Two perforated plates clamp a gel between foam pads. They need a joint along their lower edges that lets them close parallel and open out flat, through 180 degrees, thousands of times.
- Plates: 114 mm wide, 3 mm thick, 6 mm apart when shut.
- Each has a solid bar 7 mm high along its lower edge. Above the bar are openings 13.5 mm wide, centred 10 mm either side of the middle.
- The pads and gel start level with the top of the bars and need something to stand on.
- The pads push the shut plates apart with 31 N, half of it at this edge.
- The next pair of plates stands 15 mm away, centre to centre. Side supports begin 49.5 mm from the middle, and a 4 mm stir bar turns on a floor 7 mm below the plates, so stay within 2.5 mm of their edges.
- It works in buffer at 4 to 45 °C, and plates must be replaceable.
- Needed: 8,000 a year.

One pivot line midway between the plates would let them close parallel and open flat, but a film there would bend the full 180 degrees. Two lines, one for each plate, halve that. Polypropylene can have both moulded in as thin films, with no pins to lose.

Each film is 0.3 mm thick and 0.8 mm wide, on either side of a narrow spine. It bends 90 degrees at a radius of about 0.5 mm, a surface strain near 30%, which polypropylene bears. In tension the load is light: 15 N over 49 x 0.3 mm is 1 MPa.

Beyond each film is a clip with a 1.5 mm floor. Its outer leg has two hooks, 12 mm wide, that snap 0.8 mm into the plate's openings over the bar. The leg flexes with about 2.5% strain, so it can be bent back to free the plate. Windows in the floor let mould pins form the hooks. The inner walls end level with the bars and carry the pads. The gel, 2 mm thick, lies over the 2.6 mm gap between these walls, so the pads must hold it: pressed with 31 N on both faces, even a friction coefficient of 0.1 gives 6 N against its weight of 0.2 N.

Over both legs the strip is 14.2 mm wide, which leaves 0.8 mm to its neighbour. Each pair of plates can shift 0.5 mm either way in its side supports, so two strips may touch; they then only hold each other off.

The part in FreeCAD (millimetres):

```python
"""Hinge strip. Two clips for the plates' edge bars, joined to a spine by two living hinges; the pads stand on them.

The origin is the middle of the underside, 1.5 mm below the plates' lower edges; x runs along the edges and z points up.
"""

import math

import FreeCAD as App
import Part
from FreeCAD import Vector

DRAFT = 1
PLATE = 114
PLATE_T = 3
PLATE_GAP = 6
HOLE_PITCH = 20
GEL = 100
STRIP_L, STRIP_H, STRIP_FLOOR, LEG_T = 49, 10, 1.5, 1.1
SPINE_W, FILM_W, FILM_T, HOOK_W, HOOK_PLAY, BARB = 0.8, 0.8, 0.3, 12, 0.2, 0.8
FACE_Y = PLATE_GAP / 2 + PLATE_T
BAR_TOP = STRIP_FLOOR + (PLATE - GEL) / 2


def rectangle(x, y, z, length, width):
    """A rectangular wire centred on x, y at height z."""
    dx, dy = length / 2, width / 2
    corners = [(x - dx, y - dy), (x + dx, y - dy), (x + dx, y + dy), (x - dx, y + dy), (x - dx, y - dy)]
    return Part.makePolygon([Vector(px, py, z) for px, py in corners])


def prism_x(points, x, length):
    """A (y, z) profile extruded along x, centred on x."""
    wire = Part.makePolygon([Vector(x - length / 2, y, z) for y, z in points + points[:1]])
    return Part.Face(wire).extrude(Vector(length, 0, 0))


def hook_windows():
    """The openings under the hinge strip's four hooks."""
    height = BAR_TOP + HOOK_PLAY
    inset = height * math.tan(math.radians(DRAFT))
    windows = []
    for x in (-HOLE_PITCH / 2, HOLE_PITCH / 2):
        for y in (-(FACE_Y - 0.7), FACE_Y - 0.7):
            bottom = rectangle(x, y, 0, HOOK_W + 0.4, 2)
            top = rectangle(x, y, height, HOOK_W + 0.4 - 2 * inset, 2 - 2 * inset)
            windows.append(Part.makeLoft([bottom, top], True, True))
    return Part.makeCompound(windows)


spine, clip, inner, outer = SPINE_W / 2, SPINE_W / 2 + FILM_W, PLATE_GAP / 2, FACE_Y + LEG_T
strip = prism_x([(0, 0), (outer, 0), (outer - 0.1, STRIP_H), (FACE_Y + 0.1, STRIP_H), (FACE_Y, STRIP_FLOOR), (inner, STRIP_FLOOR),
                 (inner - 0.1, BAR_TOP), (clip + 0.1, BAR_TOP), (clip, FILM_T), (spine, FILM_T), (spine - 0.1, LEG_T), (0, LEG_T)],
                0, STRIP_L)

# the end faces lean inwards from the bottom up
end, lean = STRIP_L / 2, STRIP_H * math.tan(math.radians(DRAFT))
envelope = Part.Face(Part.makePolygon([Vector(-end, -1, 0), Vector(end, -1, 0), Vector(end - lean, -1, STRIP_H),
                                       Vector(-end + lean, -1, STRIP_H), Vector(-end, -1, 0)]))
strip = strip.common(envelope.extrude(Vector(0, outer + 2, 0)))

catch = BAR_TOP + HOOK_PLAY
hook = [(FACE_Y - BARB, catch), (FACE_Y + 0.5, catch), (FACE_Y + 0.1, STRIP_H), (FACE_Y - BARB, catch + 0.3)]
strip = strip.multiFuse([prism_x(hook, x, HOOK_W) for x in (-HOLE_PITCH / 2, HOLE_PITCH / 2)]).removeSplitter()
strip = strip.fuse(strip.mirror(Vector(0, 0, 0), Vector(0, 1, 0))).removeSplitter()
strip = strip.cut(hook_windows()).removeSplitter()

result = strip
Part.show(result)
```
